This flap tells a grease pump that its store is nearly empty: it rides on the stirring paddle (24 rpm, clockwise from above) and brings a 6 × 10 mm magnet over a reed sensor, 50 mm from the shaft, once no grease holds it back. Its pivot is an upright 6 mm pin 37.5 mm from the shaft, with a clip 27.3 mm above the paddle's 3 mm plate; from the plate's top, the sensor's post ends at −5 and a torsion spring, 11.4 mm inside, pushes at +4.4. The plate has a stop slot, 4.9 mm wide at 13 mm round the pin, with ends centred 2° and 48° from the shaft's direction on the leading side, and a bay of radius 11 centred 14.5 mm towards the shaft and 20 behind the pin; the store's wall has radius 74.6, make 4,000 yearly for −20 to +60 °C.

Blade, magnet cup, spring seat and stop are one moulding in PA6-GF30, which is stiff and does not disturb the magnet.

The blade is 3 mm thick and 14 mm high. It reaches 35 mm from the pin, or 72.5 mm from the shaft, and so clears the wall by 2.1 mm. Grease pushes it back, and the spring swings it out.

A 4 mm peg below the tail runs in the plate's slot and limits the swing to 50°. The spring's leg pushes on the same peg. The magnet's cup sits 24.7 mm from the pin. Swung out, it passes 50 mm from the shaft, over the sensor. Folded, it is at 30 mm, in the plate's bay. The cup reaches 3 mm below the plate's top and clears the post by 2 mm, with a floor of only 1.2 mm under the magnet.

The tool parts at the blade's lower edge and needs no slide.

CAD program (OpenSCAD, mm):

```openscad
// Level flap. Grease folds the blade back; in an empty reservoir it swings out, and its magnet passes over the level sensor.

$fn = 96;

WALL = 3;
DRAFT = 1;
PADDLE_T = 3;
FLAP_H = 27;
FLAP_PART_Z = 11;
PEG_R = 13;
PEG_D = 4;
ARBOR_H = 5;
MAGNET = 6;
MAGNET_AT = [-6, -24];
MAGNET_Z = -1.8;
eps = 0.01;

// A limb from start to end, widest at the parting plane and drafted away from it.
module limb(start, end, width, low, high) {
    r = width / 2;
    hull()
        for (at = [start, end])
            translate([at.x, at.y, 0])
                rotate_extrude()
                    polygon([
                        [0, low],
                        [r - (FLAP_PART_Z - low) * tan(DRAFT), low],
                        [r, FLAP_PART_Z],
                        [r - (high - FLAP_PART_Z) * tan(DRAFT), high],
                        [0, high]
                    ]);
}

difference() {
    union() {
        limb([0, 0], [0, 0], 13, ARBOR_H, FLAP_H);  // hub
        limb([0, 0], [-33.5, 0], WALL, FLAP_PART_Z, 25);  // blade
        limb([0, 0], [17, 0], PEG_D + 0.4, ARBOR_H, 16);  // tail
        // magnet's arm and cup
        limb([0, 0], MAGNET_AT, WALL, ARBOR_H, 16);
        limb(MAGNET_AT, MAGNET_AT, 10, -PADDLE_T, FLAP_PART_Z);

        cylinder(h = ARBOR_H, r1 = 4.8, r2 = 5);  // arbor of the spring
        translate([PEG_R, 0, ARBOR_H - 7.5])
            cylinder(h = 7.5 + eps, d = PEG_D);
    }

    // bore, narrowest at the parting plane
    rotate_extrude()
        polygon([
            [0, -eps], [3.25, -eps], [3.25, 0], [3.15, FLAP_PART_Z],
            [3.3, FLAP_H], [3.3, FLAP_H + eps], [0, FLAP_H + eps]
        ]);

    // magnet's pocket
    translate([MAGNET_AT.x, MAGNET_AT.y, MAGNET_Z])
        cylinder(h = 20, r1 = MAGNET / 2 + 0.1, r2 = MAGNET / 2 + 0.3);
}
```
